- Caps a robot's column and carries its turning head.
- Datum: the head's vertical axis at this part's top face; x to the side, y backward.
- Below: a bearing housing, 88 across, with four M5 threads on a 76 circle at 45°. Its 44 mm spindle passes upward.
- Column: two steel lips with M4 threads at (±93, 20) and (±93, 80).
- Pan motor: 36 diameter, hangs 69 from the axis at 45° to the rear right. Spigot 22, four M3 on a 28 circle. It drives an endless belt.
- On top: cover posts, M4 from below, at (±108, -35), (±62, 95); cover screws, M4, at (±144, 18); a stop post, M6, at (-52, 0); a sensor, M5 × 0.5, at (48, 0).
- Covers leave ±180 at the axis and ±150 at y = -50; the rear limit is y = 110.
- Load: 56 N m of tipping from a push on the head, any direction.
- 100 a year.

All these neighbours meet at one level, so a flat 6 mm plate of 6061-T6 does the job, laser-cut, drilled and tapped. It measures 320 × 159 mm, with its front corners cut back to follow the covers.

A sideways push loads it most. The column's lips share the 56 N m, so 28 N m bends the plate beside the spindle's 49 mm hole. There 110 mm of width remains: 28,000 / (110 × 6² / 6) = 42 MPa. Fore and aft, the lips' screws are 60 mm apart and see about 470 N each.

An endless belt needs take-up. The motor's spigot and screws therefore sit in slots that point away from the axis and give 1 mm either way. The stop post, the sensor and the cover screws thread straight into the plate, which saves nuts underneath, in a place that is hard to reach once the column is closed.

The part in CadQuery (millimetres):

```python
"""Top plate. Its underside lies on z = 0 and the head's axis at x = 0, y = -90."""

import math
import cadquery as cq

CAP_SCREWS = [(108, -125), (-108, -125), (62, 5), (-62, 5)]
CLEAR = {3: 3.4, 4: 4.5, 5: 5.5, 6: 6.6}
TOP_T = 6
COLUMN_X = 110
COLUMN_FRONT = -100
COLUMN_BACK = 20
COLUMN_Y = (COLUMN_FRONT + COLUMN_BACK) / 2
LIP_X, COLUMN_FEET = 93, [COLUMN_Y - 30, COLUMN_Y + 30]
BRACKET_X = 144
BRACKET_Y = -55
BRACKET_HOLES = 17
PAN_Y = -90
SPINDLE_D = 44
PAN_HOUSING_PCD = 76
PAN_CENTRES = 69
PAN_MOTOR_ANGLE = 45
PAN_STOP_R = 52
PAN_HOME_R = 48
HEAD_MOTOR_PCD = 28


def sin(degrees):
    return math.sin(math.radians(degrees))


def cos(degrees):
    return math.cos(math.radians(degrees))


def ring_of(radius, count, start=45):
    return [(radius * cos(start + 360 * k / count), radius * sin(start + 360 * k / count)) for k in range(count)]


SHOULDER_SCREWS = [(x * BRACKET_X, BRACKET_Y + y * BRACKET_HOLES) for y in (-1, 1) for x in (1, -1)]  # only the front pair, the cover screws, is in this plate

PAN_HOUSING_SCREWS = [(x, PAN_Y + y) for x, y in ring_of(PAN_HOUSING_PCD / 2, 4)]

half = [(COLUMN_X - 4, COLUMN_BACK - 1), (160, -40), (160, -100), (124, -140)]
plate = (
    cq.Workplane("XY")
    .polyline(half + [(-x, y) for x, y in half[::-1]])
    .close()
    .extrude(TOP_T)
    .edges("|Z and (not >Y)")
    .fillet(20)
    .edges("|Z and >Y")
    .fillet(8)
)
plate = (
    plate.faces(">Z")
    .workplane(origin=(0, 0, 0))
    .pushPoints([(0, PAN_Y)])
    .hole(SPINDLE_D + 5)
    .pushPoints(PAN_HOUSING_SCREWS)
    .hole(CLEAR[5])
    .pushPoints(CAP_SCREWS + [(x, y) for x in (LIP_X, -LIP_X) for y in COLUMN_FEET])
    .hole(CLEAR[4])
    .pushPoints(SHOULDER_SCREWS[:2])
    .hole(4)
    .pushPoints([(PAN_HOME_R, PAN_Y)])
    .hole(5)
    .pushPoints([(-PAN_STOP_R, PAN_Y)])
    .hole(6)
)

# slots, to tension the belt
motor_slots = (
    cq.Workplane("XY", origin=(0, PAN_Y, 0))
    .transformed(rotate=(0, 0, PAN_MOTOR_ANGLE))
    .center(PAN_CENTRES, 0)
    .slot2D(24, 22.4)
    .extrude(TOP_T)
    .pushPoints([(0, y * HEAD_MOTOR_PCD * cos(45) / 2) for y in (-1, 1)])
    .slot2D(HEAD_MOTOR_PCD * cos(45) + 5.6, 4)
    .extrude(TOP_T)
)

result = plate.cut(motor_slots)
```
